Under the cylinder of a small oil damper, a floating piston parts oil at 4 to 6 bar above it from dry air below, and moves as the damper's rod displaces oil. Heights count from the face on which its spring stands: a rim at 11.5 ends the travel, and the aluminium bore is 24 mm wide from 13.8 up to a step at 29.0, and 22 mm wide from there to a roof at 35.2; two 4 mm oil drillings open into the bore's side from 26.4 up, and the seal must stay below them; when the damper is filled, the sealing part's upper edge lies at 26.2 and must be able to sink by 7.7. The spring is 15 mm outside, 30.2 long as fitted and solid at 20.9, and 1,500 pistons a year are needed.

The spring is the difficulty. It needs 30.2 mm, yet the sealing part's upper edge stands only 26.2 above the spring's seat. So the piston wears a hat: a hollow crown, 18.5 mm across and 5.5 high, that reaches into the 22 mm space above. With a flat top the spring would have 5.5 mm less, and would close solid before the travel ends. At the upper stop the hat still clears the roof by 0.7.

The skirt is 7 mm long and 23.92 across, with one groove for a 20 x 2 O-ring; its lower edge then reaches the rim after just 7.7. The groove begins 2.75 below the skirt's upper edge, so that at the upper stop it ends at 26.25, just under the oil drillings. The spring's pocket is 15.5 wide and open below. Crown and hat walls are 1.5 mm, ample for 6 bar.

It is turned from 7075-T6 in two chuckings and anodised, so that it slides in an aluminium bore without seizing.

The part in FreeCAD (millimetres):

```python
"""Reservoir piston, hat up. z = 0 is the sealing part's upper edge, which lies 26.2 above the spring's seat when the damper is filled."""

import math
import FreeCAD as App
import Part
from FreeCAD import Vector


def steps(z, *parts):
    """A turned outline (diameter, z), upward from z. A part is diameter, length, and its lower and upper chamfer (negative in a bore)."""
    points = []
    for d, length, low, high in ((*part, 0, 0)[:4] for part in parts):
        points += [(d - 2 * low, z), (d, z + abs(low)), (d, z + length - abs(high)), (d - 2 * high, z + length)]
        z += length
    return [p for p, q in zip(points, [(-1, 0), *points]) if math.dist(p, q) > 1e-6]


RESERVOIR = 24
SPRING_POCKET = 15.5
FLOAT_H = 7
HAT_D, HAT_H, HAT_CROWN = 18.5, 5.5, 1.5  # it makes room for a long spring
FLOAT_BODY, FLOAT_GROOVE = steps(-FLOAT_H, (RESERVOIR - 0.08, FLOAT_H, 0.3, 0.3), (HAT_D, HAT_H, 0, 0.5)), (RESERVOIR - 3.4, -5.4, -2.75)


def shape(points):
    """A face through the corners (x, z), at y = 0."""
    corners = [Vector(x, 0, z) for x, z in points]
    return Part.Face(Part.makePolygon(corners + corners[:1]))


def half_section(outer):
    """The face that a turned outline is revolved from."""
    return shape([(d / 2, z) for d, z in outer] + [(0, outer[-1][1]), (0, outer[0][1])])


def groove(root, low, high, rim=40):
    """The face of a groove from its root out to rim."""
    return shape([(root / 2, low), (rim / 2, low), (rim / 2, high), (root / 2, high)])


piston = half_section(FLOAT_BODY).revolve(Vector(0, 0, 0), Vector(0, 0, 1), 360)
piston = piston.cut(groove(*FLOAT_GROOVE).revolve(Vector(0, 0, 0), Vector(0, 0, 1), 360))
piston = piston.cut(Part.makeCylinder(SPRING_POCKET / 2, FLOAT_H + HAT_H, Vector(0, 0, -HAT_CROWN - FLOAT_H)))

result = piston.removeSplitter()
Part.show(result)
```
